This is the upper deck of a six-arm drone's hub, 50 a year, sheltered by a shell. Measure from the hub's axis, first arm at 0°. Each arm's fork, every 60°, has M4 threads 117 out and 16 either side, and 3 mm pins 114 out and 21.3 either side. The fork rises above the deck from 125 out; a folded arm, 33 round, stands there at 137. Docks, 30° on, have M3 threads 114.5 out and 22 either side, and a 4.4 x 29 connector neck at 113.9 that floats 0.5 mm. Batteries slide past from 119 outward.

M3 screws pass at radius 80, at 15° and every 60°. An autopilot needs M3 holes at ±26, ±26; two radio boxes, at 165° and 345°, need them 68 out and 15 either side. Leads rise from a board below. An arm pushes inward with 1.5 kN through its two pins.

The plate works in its own plane, so flat sheet is enough: 1.5 mm 7075, laser-cut and black anodised. Each pin presses 0.75 kN on 3 x 1.5 mm, or 167 MPa, about a third of what this alloy yields at.

The outline is a hexagon with its flats 118.5 from the axis, which lets the batteries slide past with 0.5 mm to spare. At each fork the edge steps back to 122.3, with a notch 17 wide reaching in to 113, well clear of the folded arm's round side, which comes in to about 121. The connector slots are 5.4 x 30, which leaves the necks their float.

Inside the rim, four windows between radii 46 and 95 save weight and let the leads up. The spokes between them are 16 wide and carry the screws at radius 80. Two sectors stay solid as seats for the radio boxes. A 50 mm hole opens the middle under the autopilot.

The model, in CadQuery:

```python
"""Upper plate."""

import math
import cadquery as cq

CLEAR = {2: 2.2, 2.5: 2.9, 3: 3.4, 4: 4.5}  # ISO 273


def polar(radius, angle):
    return radius * math.cos(math.radians(angle)), radius * math.sin(math.radians(angle))


def corners(x, y):
    return [(x, y), (-x, y), (-x, -y), (x, -y)]


ARMS = 6
STEP = 360 / ARMS
FOLD_R = 137
PLATE_T = 1.5
FORK_BACK = -26
FORK_W = 48
DECK_END = -14.7
WAY_W = 17
WEB_T = 2
FORK_POSTS = [(-20, 16), (-20, -16)]  # M4, above and below
FORK_DOWELS = [(-23, 21.3), (-23, -21.3)]
DOWEL_D = 3
DOCK_R = 109
DOCK_FLOOR = 9.8
DOCK_SCREWS = [(5.5, 22), (5.5, -22)]
SOCKET_X = 4.9
SOCKET_NECK = (4.4, 29)
SOCKET_FLOAT = 0.5
SPACER_AT = [polar(80, 15 + STEP * k) for k in range(ARMS)]
PLATE_WINDOW, SPOKE_W = (46, 95), 16
PILOT_SCREWS = corners(26, 26)
UNIT_R = 68
UNIT_ANGLES = (165, 345)
UNIT_PITCH = 30

ARM_ANGLES = [STEP * k for k in range(ARMS)]
DOCK_ANGLES = [angle + STEP / 2 for angle in ARM_ANGLES]
WINDOW_ANGLES = [angle + 15 for angle in DOCK_ANGLES if angle + 15 not in UNIT_ANGLES]


def round_hub(points, radius, angles=ARM_ANGLES):
    """Points given from a radius of the hub, repeated at each angle."""
    return [
        polar(math.hypot(x + radius, y), angle + math.degrees(math.atan2(y, x + radius)))
        for angle in angles
        for x, y in points
    ]


UNIT_SCREWS = round_hub([(0, UNIT_PITCH / 2), (0, -UNIT_PITCH / 2)], UNIT_R, UNIT_ANGLES)

# one window between two spokes, centred on +x
inner, outer = PLATE_WINDOW
inner_half, outer_half = (STEP / 2 - math.degrees(math.asin(SPOKE_W / 2 / r)) for r in PLATE_WINDOW)
window = (
    cq.Workplane("XY")
    .moveTo(*polar(inner, -inner_half))
    .threePointArc((inner, 0), polar(inner, inner_half))
    .lineTo(*polar(outer, outer_half))
    .threePointArc((outer, 0), polar(outer, -outer_half))
    .close()
    .extrude(PLATE_T)
    .edges("|Z")
    .fillet(6)
)

forks = (
    cq.Workplane("XY")
    .polarArray(FOLD_R + DECK_END, 0, 360, ARMS)
    .rect(FORK_W, 2 * FORK_W, centered=(False, True))
    .extrude(PLATE_T)
)
ways = (
    cq.Workplane("XY")
    .polarArray(FOLD_R + FORK_BACK + WEB_T, 0, 360, ARMS)
    .rect(FORK_W, WAY_W, centered=(False, True))
    .extrude(PLATE_T)
)
sockets = (
    cq.Workplane("XY")
    .polarArray(DOCK_R + SOCKET_X, STEP / 2, 360, ARMS)
    .rect(*(side + 2 * SOCKET_FLOAT for side in SOCKET_NECK))
    .extrude(PLATE_T)
    .edges("|Z")
    .fillet(1)
)

plate = (
    cq.Workplane("XY")
    .polygon(ARMS, 2 * (DOCK_R + DOCK_FLOOR - 0.3) / math.cos(math.radians(STEP / 2)))
    .extrude(PLATE_T)
    .cut(forks)
    .cut(ways)
    .edges("|Z")
    .fillet(1.5)
    .cut(sockets)
)
for angle in WINDOW_ANGLES:
    plate = plate.cut(window.rotate((0, 0, 0), (0, 0, 1), angle))

holes = [
    (round_hub(FORK_POSTS, FOLD_R), CLEAR[4]),
    (round_hub(DOCK_SCREWS, DOCK_R, DOCK_ANGLES), CLEAR[3]),
    (SPACER_AT + PILOT_SCREWS + UNIT_SCREWS, CLEAR[3]),
    (round_hub(FORK_DOWELS, FOLD_R), DOWEL_D),
    ([(0, 0)], 50),
]
for points, d in holes:
    plate = plate.cut(cq.Workplane("XY").pushPoints(points).circle(d / 2).extrude(PLATE_T))

result = plate
```
